An M12 proximity switch watches a disc on a gearbox shaft and reports when a 15 mm hole in it comes past. Hold the switch level, square to the disc, 92 mm above a flat aluminium base plate, with its tip 1.5 mm from the disc's face. The plate ends 18 mm short of that face, and its top is free for 55 mm back from its end. The shaft's axis is level with the switch's, 34 mm to one side. Its 20 mm end stands 25 mm out of the disc's face toward the bracket, the first 14 mm of it in a 36 mm hub. The switch is 48 mm long, weighs 25 g and is clamped by two nuts 18 mm across flats. It sits in a dry machine base that shakes slightly. One per machine makes 20 a year.

An L of 3 mm steel sheet, cut and bent once, is enough for a 25 g switch. The foot is 49 mm long and lies on the plate under two M4 screws in line. The upright stands 23 mm from the disc, so the switch reaches 21.5 mm forward and has room for its nut. No slots are needed: the switch's own thread sets the 1.5 mm gap, and the 15 mm target hole forgives small errors in height.

The switch's hole is 12.5 mm. A width of 30 mm gives the nuts, 20.8 across their corners, a full seat, and the sheet goes on 15 mm above the switch's axis for the same reason. At that width the upright's edge clears the turning shaft's end by 9 mm.

The model, in build123d:

```python
"""Dwell bracket. The base plate's top is at z = 20 and its end at x = 150; the disc's face is at x = 168, and the switch lies along x at y = -46, z = 112."""

import math
from typing import NamedTuple
from build123d import *

PITCH = {3: 0.5, 4: 0.7, 5: 0.8, 6: 1.0, 8: 1.25, 10: 1.5, 12: 1.75, 16: 2.0}
CLEARANCE = {3: 3.4, 4: 4.5, 5: 5.5, 6: 6.6, 8: 9.0, 10: 11.0}
COUNTERBORE = {3: 6.5, 4: 8.25, 5: 9.5, 6: 11.0, 8: 14.5, 10: 17.5}
WAYS = {"+X": (1, 0, 0), "-X": (-1, 0, 0), "+Y": (0, 1, 0), "-Y": (0, -1, 0), "+Z": (0, 0, 1), "-Z": (0, 0, -1)}


class Bolts(NamedTuple):
    """A group of screws. Each seat lies on the tapped face, with its z toward the head; grip is what the screw clamps."""

    seats: list
    d: float
    length: float
    grip: float
    head: str = "Screw"

    def at(self, *places):
        return self._replace(seats=[place * seat for place in places for seat in self.seats])

    def within(self, place):
        return self.at(place.inverse())

    @property
    def name(self):
        return f"{self.head} M{self.d}x{self.length}"

    @property
    def depth(self):
        return math.ceil(self.length - self.grip + 1.5 * PITCH[self.d])


def seats(way, level, points):
    """Places on the face at that level; a point is the two other coordinates, in the order x, y, z."""
    k = "XYZ".index(way[1])
    return [Plane(origin=(*p[:k], level, *p[k:]), z_dir=WAYS[way]).location for p in points]


def cap(d, length, grip, way, level, points):
    return Bolts(seats(way, level, points), d, length, grip)


def grid(us, vs):
    return [(u, v) for u in us for v in vs]


def both(half, middle=0):
    return (middle - half, middle + half)


DIAL_X, DIAL_Y = 50, -200
PEDESTAL_TOP = 751
SEAT_SINK = 1
INDEXER_BASE = ((-90, 90), (-175, 120), (-25, 0))
INDEXER = Pos(DIAL_X, DIAL_Y, PEDESTAL_TOP - SEAT_SINK - INDEXER_BASE[2][0])
CENTRES, CAM_LEVEL = 80, 88
TIMING_HOLE = (15, 34)
BACKUP_BASE = ((-38, 150), (-130, 36), (0, 20))
DWELL_BRACKET_X, DWELL_BRACKET_T, DWELL_BRACKET_W, DWELL_BRACKET_FOOT = 142, 3, 30, 46
DWELL_SENSOR_AT = (TIMING_HOLE[1] - CENTRES, INDEXER.position.Z + CAM_LEVEL - PEDESTAL_TOP)
DWELL_BRACKET_BOLTS = cap(4, 12, DWELL_BRACKET_T, "+Z", BACKUP_BASE[2][1], grid((106, 122), [DWELL_SENSOR_AT[0]]))


def rounds(places, d, span, mode=Mode.ADD):
    """A cylinder at each place, over that span of its z."""
    with Locations(*[place * Pos(0, 0, min(span)) for place in places]):
        Cylinder(d / 2, abs(span[1] - span[0]), align=(Align.CENTER, Align.CENTER, Align.MIN), mode=mode)


def bore(d, span, at=(0, 0), way="+Z"):
    rounds(seats(way, 0, [at]), d, span, Mode.SUBTRACT)


def holes(places, d, span):
    rounds(places, d, span, Mode.SUBTRACT)


def clearance(bolts, through=0):
    """Clearance holes; where the stack is thicker than the grip, with counterbores."""
    holes(bolts.seats, CLEARANCE[bolts.d], (0, bolts.grip))
    if through > bolts.grip:
        holes(bolts.seats, COUNTERBORE[bolts.d], (bolts.grip, through))


def folded(path, t, axis, span):
    """A strip of sheet along a path of its middle line, bent with an inside radius of one thickness."""
    lefts = [Vector(a[1] - b[1], b[0] - a[0]).normalized() for a, b in zip(path, path[1:])]
    mitres = [(p + q) / (1 + p.dot(q)) * (t / 2) for p, q in zip([lefts[0], *lefts], [*lefts, lefts[-1]])]
    plane = {"X": Plane.YZ.offset(span[0]), "Y": Plane.XZ.offset(-span[1]), "Z": Plane.XY.offset(span[0])}[axis]
    with BuildSketch(plane) as sketch:
        Polygon(*[Vector(p) - m for p, m in zip(path, mitres)], *[Vector(p) + m for p, m in zip(path, mitres)][::-1], align=None)
        for p, m, before, after in zip(path[1:], mitres[1:], lefts, lefts[1:]):
            side = math.copysign(1, before.cross(after).Z)
            fillet(sketch.vertices().sort_by_distance(Vector(p) + m * side)[0], t)
            fillet(sketch.vertices().sort_by_distance(Vector(p) - m * side)[0], 2 * t)
    extrude(sketch.sketch, span[1] - span[0], dir=plane.z_dir)


t, x, foot = DWELL_BRACKET_T, DWELL_BRACKET_X, BACKUP_BASE[2][1]
with BuildPart() as part:
    folded([(x - DWELL_BRACKET_FOOT, foot + t / 2), (x + t / 2, foot + t / 2), (x + t / 2, DWELL_SENSOR_AT[1] + 15)], t, "Y", both(DWELL_BRACKET_W / 2, DWELL_SENSOR_AT[0]))
    clearance(DWELL_BRACKET_BOLTS)
    bore(12.5, (x, x + t), DWELL_SENSOR_AT, "+X")

result = part.part
```
